Both ends of an air cylinder's piston need a soft stop: two per cylinder, 40,000 a year. Datum: the piston's end face.
- The piston offers an 18 mm face and a 9 mm hub, 2.5 mm long, with a groove 8.2 mm across and 1 mm wide, centred 1.5 mm from the datum.
- At rest against the stop, the opposite face must be 3 mm from the datum. Both stop faces are flat from 10.6 to 19 mm across. The bore round it is 20 mm.
- It absorbs 0.11 J while up to 220 N of thrust keeps pushing, with no more than 900 N. Metal meets metal after 1.8 mm of squeeze.
- Air must get under it for the next stroke.
- It must stay on without glue, from -10 to 60 °C.

Urethane of 90 Shore A takes repeated blows, and as TPU it can be injection moulded, which suits 40,000 a year. The mould parts through the inner bead; the gate is at the rim.

The ring is 3 mm thick, 17 mm outside and 9 mm inside. I estimate 1000 N/mm, to be tested: ½ x 1000 x² = 110 + 220x gives 0.74 mm of squeeze and 740 N, well before metal meets. Squeezed that far, the ring swells to about 19 mm across, still free of the 20 mm bore.

A bead of 8.2 mm, 0.9 mm wide, snaps into the hub's groove; passing the 9 mm hub stretches it about 10%. It sits at mid-thickness and both faces are alike, so the ring cannot be fitted the wrong way round. Four radial grooves in each face, 1 mm wide and 0.5 mm deep, let air in beneath it.

The part in CadQuery (millimetres):

```python
"""Bumper. z = 0 is its mid-thickness, 1.5 mm from the piston's end face."""

import cadquery as cq

EDGE = 0.3
BUMPER_D, BUMPER_T, BEAD_W = 17, 3, 0.9
VENT_D, VENTS = 1, 4  # grooves that let the air under a seated bumper
HUB_D = 9
NECK_D = 8.2

hub_depth = (BUMPER_T - BEAD_W) / 2

bumper = (
    cq.Workplane("XY")
    .circle(BUMPER_D / 2)
    .extrude(BUMPER_T / 2, both=True)
    .edges("%CIRCLE")
    .fillet(EDGE)
    .faces(">Z")
    .workplane(origin=(0, 0, 0))
    .hole(NECK_D)
    .faces(">Z")
    .workplane(origin=(0, 0, 0))
    .hole(HUB_D, hub_depth)
    .faces("<Z")
    .workplane(origin=(0, 0, 0))
    .hole(HUB_D, hub_depth)
)

for way in (-1, 1):
    vent = (
        cq.Workplane("YZ", origin=(0, 0, way * BUMPER_T / 2))
        .circle(VENT_D / 2)
        .extrude(BUMPER_D)
    )
    for i in range(VENTS):
        bumper = bumper.cut(vent.rotate((0, 0, 0), (0, 0, 1), 45 + i * 360 / VENTS))

result = bumper
```
